The trolley of a patient hoist runs inside a rail, and two steel posts come down from it through the rail's slot. When the patient pulls sideways, a post would rub on the slot's edge. This piece prevents that.
- Post: 13.96 mm diameter, upright.
- Slot: 20 mm wide, with aluminium edges 3 mm thick.
- Along the post there are 13.05 mm between the bronze bush below, 25 mm across, and the block above. The slot's edge begins 5.3 mm above that bush.
- Side load is up to 240 N, while rolling at up to 1 m/s.
- With the patient hanging plumb, the post may wander 0.3 mm off the slot's middle, and nothing may touch.
- No lubrication, since it hangs over people.
- 800 a year.

A loose roller on the post answers this. Acetal runs dry on steel and doesn't score the aluminium edge, and a plain ring is quickly turned from bar.

The outside is 18 mm, which leaves 1 mm to each edge of the slot. With 0.3 mm of wander it still hangs free, and it touches only when the patient really pulls aside. The bore is 14.1, for 0.14 mm of running play, so the wall is 1.95 mm.

At 12.55 mm long it fills the gap with 0.5 mm of float. It can't slip off the edge, and needs no clip. Chamfers of 0.4 mm at all four corners ease it over the post.

The model, in FreeCAD:

```python
"""Post sleeve."""

import FreeCAD as App
import Part
from FreeCAD import Vector

BOGIE_H = 31.75
BOGIE_TOP = 39.5
POST_D = 14
SLEEVE_D = 18
TROLLEY_TOP = -5
LEAD_IN = 0.4

length = BOGIE_TOP - BOGIE_H - TROLLEY_TOP - 0.2
bore = Part.makeCylinder((POST_D + 0.1) / 2, length + 2, Vector(0, 0, -1))
sleeve = Part.makeCylinder(SLEEVE_D / 2, length).cut(bore)

rims = [e for e in sleeve.Edges if isinstance(e.Curve, Part.Circle)]
sleeve = sleeve.makeChamfer(LEAD_IN, rims)

result = sleeve
Part.show(result)
```
